This carrier links a drive belt to the plunger of a 10 microlitre syringe. Datum: the syringe's axis, with z = 0 under the plunger's button when pushed home; x right, y rearward.

- The button is 8 mm across and 3.5 thick. Users free it by hand with an M3 thumb screw from the front.
- A 3.96 mm guide rod stands at x = -11, y = 2.
- Fixed lugs on the rod, at z = 36 and 126, end the travel. It must be at least 55 mm.
- The belt (2 mm pitch, 6 wide) runs at x = -16.4, y = -1.5, teeth to the left. Its other run is at x = -26.6.
- A fixed plate lies at y = 7, and the syringe's holder ends at z = -3.4.
- A reflective sensor behind, at x = 0, z = 16, must see the carrier over the lowest 15 mm.

The belt pulls with up to 10 N, at 540 mm/s, dry. Make 4,000 a year.

It slides dry on steel at speed, so it is acetal, which needs no bush. White acetal also reflects well for the sensor.

Two eyes, reamed in line to 4.03 mm, span 34 mm, so the fixed lugs leave 126 - 36 - 34 = 56 mm of travel. Belt and plunger pull 16.4 mm apart, which loads each eye with 16.4 / 30.5 = 0.54 of the pull. At a friction of 0.2 that costs about a fifth of the force.

The belt drops between two walls, where seven ribs engage its teeth. An arm runs down to the button as a channel: a 2.2 mm back with two 1.5 mm flanges, light but stiff. Its back passes 0.2 mm from the plate and covers the sensor for the lowest 18 mm.

The button sits in an 8.2 mm socket with a 0.7 mm lead-in, formed by a slide. A boss in front takes a brass insert for the thumb screw.

The part in OpenSCAD (millimetres):

```openscad
// Plunger carrier. x and y are the brief's; z = 134 here is the brief's z = 0, under the plunger's button.

$fn = 96;
eps = 0.01;

DRAFT = 0.6;  // mouldings, degrees
LEAN = tan(DRAFT);
// GT2
PITCH = 2;
BELT_W = 6;
BELT_BACK = 0.376;
BELT_LAND = 0.254;
PLATE_Y = 7;
GUIDE = [-11, 2];
GUIDE_D = 4;
LUG = 3.5;
CARRIER_Z = 170;
CARRIER_L = 34;
CARRIER_RIBS = 7;
CARRIER_HALF = 5.4;
BUTTON_Z = 134;
PLUNGER_BUTTON_D = 8;
BUTTON_T = 3.5;
SEAT_PLAY = 0.2;
SOCKET_LEAD = 0.7;
PLUNGER_TEETH = 16;
PLUNGER_X = -21.5;
PLUNGER_BELT_Y = -1.5;
CARRIER_Y = PLATE_Y - 0.2;
CARRIER_BELT_Z = CARRIER_Z + 13;
PLUNGER_RUN_X = PLUNGER_X + PLUNGER_TEETH * PITCH / (2 * PI);
INSERT_D = 4;
RUN = 0.03;

// Profile in x, z; depth runs to the front.
module front(y) {
    translate([0, y, 0]) rotate([90, 0, 0]) children();
}

// A block that narrows on its way by the draft.
module oblong(u0, u1, v0, v1, depth) {
    w = u1 - u0;
    h = v1 - v0;
    translate([(u0 + u1) / 2, (v0 + v1) / 2, 0])
        linear_extrude(height = depth, scale = [1 - 2 * depth * LEAN / w, 1 - 2 * depth * LEAN / h])
            square([w, h], center = true);
}

// Ribs that sit between a belt's teeth; the belt runs along y, its land is at x = 0.
module belt_ribs(count, depth) {
    for (k = [0 : count - 1])
        translate([0, (k - (count - 1) / 2) * PITCH, 0])
            linear_extrude(height = depth)
                polygon([[0, -0.28], [0, 0.28], [-1.1, 0.58], [-1.1, -0.58]]);
}

// Takes the plunger's button, with a lead-in at its mouth.
module carrier_socket() {
    r = (PLUNGER_BUTTON_D + SEAT_PLAY) / 2;
    top = BUTTON_Z + BUTTON_T;
    mouth = BUTTON_Z - 2;
    wide = r + (top - mouth) * LEAN;
    translate([0, -SEAT_PLAY / 2, 0])
        rotate_extrude()
            polygon([
                [0, top], [r, top], [wide, mouth + SOCKET_LEAD], [wide + SOCKET_LEAD, mouth],
                [wide + SOCKET_LEAD, mouth - 1], [0, mouth - 1]
            ]);
}

// Cores out the block behind the belt.
module carrier_hollow() {
    front(CARRIER_Y + eps)
        oblong(PLUNGER_RUN_X - 1.5, PLUNGER_RUN_X + 0.7, CARRIER_BELT_Z - 5.2, CARRIER_BELT_Z + 5.2, 3.3 + eps);
}

module carrier_moulding() {
    gx = GUIDE.x;
    gy = GUIDE.y;
    rear = CARRIER_Y;
    top = CARRIER_Z + CARRIER_L;
    half = CARRIER_HALF;
    land = PLUNGER_RUN_X - BELT_LAND + 0.03;
    back = PLUNGER_RUN_X + BELT_BACK;
    mouth = PLUNGER_BELT_Y - BELT_W / 2;
    middle = CARRIER_BELT_Z;
    screw = [0, BUTTON_Z + BUTTON_T - 2];

    difference() {
        union() {
            front(rear) {
                linear_extrude(height = 2.2)
                    polygon([
                        [land - 3, CARRIER_Z], [-half, CARRIER_Z], [-half, BUTTON_Z - 2], [half, BUTTON_Z - 2],
                        [half, middle + 7], [gx + 4, top], [gx - 4, top],
                        [gx - 4, middle + 7], [land - 3, middle + 7]
                    ]);
                for (z = [CARRIER_Z + LUG / 2, top - LUG / 2])  // eyes for the rod
                    oblong(gx - 4, gx + 4, z - LUG / 2, z + LUG / 2, rear - gy + 4);
                oblong(-half, half, BUTTON_Z - 2, BUTTON_Z + BUTTON_T + 2, rear + 6);
                for (u = [-half, half - 1.5])  // the arm down to the button is a channel
                    oblong(u, u + 1.5, BUTTON_Z + BUTTON_T, middle + 7, rear + 1);
            }
            front(-5)
                translate(screw) cylinder(d1 = 6.7, d2 = 6.7 - 2 * 4 * LEAN, h = 4);
            front(rear)
                for (u = [[land - 3, land - 0.8], [back - 0.1, back + 2]])  // the belt lies between these
                    oblong(u[0], u[1], middle - 7, middle + 7, rear - mouth);
            front(mouth + BELT_W + 0.2 + eps)
                translate([land, middle, 0]) belt_ribs(CARRIER_RIBS, BELT_W + 0.2 + eps);
            front(rear)
                oblong(land - 1.5, back + 0.5, middle - 7, middle + 7, rear - mouth - BELT_W - 0.2);
        }
        carrier_socket();
        carrier_hollow();
        front(-5)
            translate(screw) cylinder(d = INSERT_D, h = 4 + eps);
        front(-3)
            translate(screw) cylinder(d = 3.2, h = 2 + eps);
    }
}

difference() {
    carrier_moulding();
    translate([GUIDE.x, GUIDE.y, CARRIER_Z - 1])
        cylinder(d = GUIDE_D + RUN, h = CARRIER_L + 2);
}
```
